- This gear turns the steel half-shaft of a toy car's driven wheel.
- Heights are measured along the shaft from the outer face of its 4.8 mm collar, on which the gear stands.
- Shaft: knurled, 3.2 mm across up to 3.8 mm, then narrowing to 3.0 mm at 4.2 mm.
- Driving pinion: acetal, 10 teeth, module 0.4, 20°, shift +0.4, axis 8.0 mm away, heights 2.0 to 4.3. Below it, from 0.7 to 2.0, turns its own wheel, 9.4 mm across.
- A fixed bearing face, 5.6 mm across, lies at 4.5 mm; the ceiling round it is at 4.85 mm.
- Reduction 3:1, 400 rpm, 11.7 mN·m at most, both ways.
- When the owner pulls the road wheel off, up to 20 N goes from the collar through this gear into the bearing face.
- Greased; 400,000 a year.

Torque has to pass from plastic teeth to a steel shaft without a key. I mould the gear in nylon with a 3.1 mm bore and press it over the 3.2 mm knurl, which bites in. A cone at the collar end starts it straight.

The 3:1 step asks for 30 teeth, shifted in by 0.4 to suit the pinion. They sit at the top, 1.75 mm wide, 0.55 mm above the neighbouring wheel. A hub 5.6 mm across reaches down to the collar and lengthens the grip; it passes that wheel's tips by 0.49 mm.

Tooth force is 11.7 / 6 = 2.0 N. Taken at the very tip, it bends the root with about 21 MPa, which moist nylon still bears. The pull of 20 N only squeezes the hub, at about 2.5 MPa where the collar bears on it.

CAD program (CadQuery, mm):

```python
"""Output gear. Z points outward along the shaft; the collar's outer face, from which the brief measures heights, is at Z = 10.3."""

import math
import cadquery as cq

KNURL_D = 3.2
PRESS = 0.1
COARSE = 0.4
SHIFT = 0.4
BACKLASH = 0.05
FIRST_WHEEL = 27
OUTPUT_WHEEL = 30
LEVEL_3 = 12.85
GEAR_TOP = 14.6
OUTPUT_HUB_D = 5.6
COLLAR_TO = 10.3


def polar(r, degrees):
    return r * math.cos(math.radians(degrees)), r * math.sin(math.radians(degrees))


def tip_radius(module, teeth):
    return module * (teeth / 2 + (1.1 - SHIFT if teeth >= FIRST_WHEEL else 1 + SHIFT))


def toothed(module, teeth, z0, z1):
    """Involute teeth, 20 degrees; pinions are shifted out and wheels in. One tooth points along X."""
    wheel = teeth >= FIRST_WHEEL
    shift, pressure = -SHIFT if wheel else SHIFT, math.radians(20)
    pitch = module * teeth / 2
    base, root, tip = pitch * math.cos(pressure), pitch - module * (1.4 - shift), tip_radius(module, teeth)
    involute = lambda angle: math.tan(angle) - angle
    thick = module * (math.pi / 2 + 2 * shift * math.tan(pressure)) - BACKLASH * wheel
    half = lambda r: math.degrees(thick / (2 * pitch) + involute(pressure) - involute(math.acos(min(base / r, 1))))
    middle = base + 0.4 * (tip - base)
    profile = cq.Workplane("XY", origin=(0, 0, z0)).moveTo(*polar(root, -half(root)))
    for k in range(teeth):
        mid, following = 360 * k / teeth, 360 * (k + 1) / teeth
        profile = (
            profile.lineTo(*polar(base, mid - half(base)))
            .threePointArc(polar(middle, mid - half(middle)), polar(tip, mid - half(tip)))
            .lineTo(*polar(tip, mid + half(tip)))
            .threePointArc(polar(middle, mid + half(middle)), polar(base, mid + half(base)))
            .lineTo(*polar(root, mid + half(root)))
        )
        if k < teeth - 1:
            profile = profile.lineTo(*polar(root, following - half(root)))
    return profile.close().extrude(z1 - z0)


result = (
    cq.Workplane("XY", origin=(0, 0, COLLAR_TO))
    .circle(OUTPUT_HUB_D / 2)
    .extrude(LEVEL_3 - COLLAR_TO)
    .union(toothed(COARSE, OUTPUT_WHEEL, LEVEL_3, GEAR_TOP))
    .faces("<Z")
    .workplane()
    .hole(KNURL_D - PRESS)
    .faces("<Z")
    .edges(cq.selectors.RadiusNthSelector(0))
    .chamfer(0.2 + PRESS / 2)
)
```
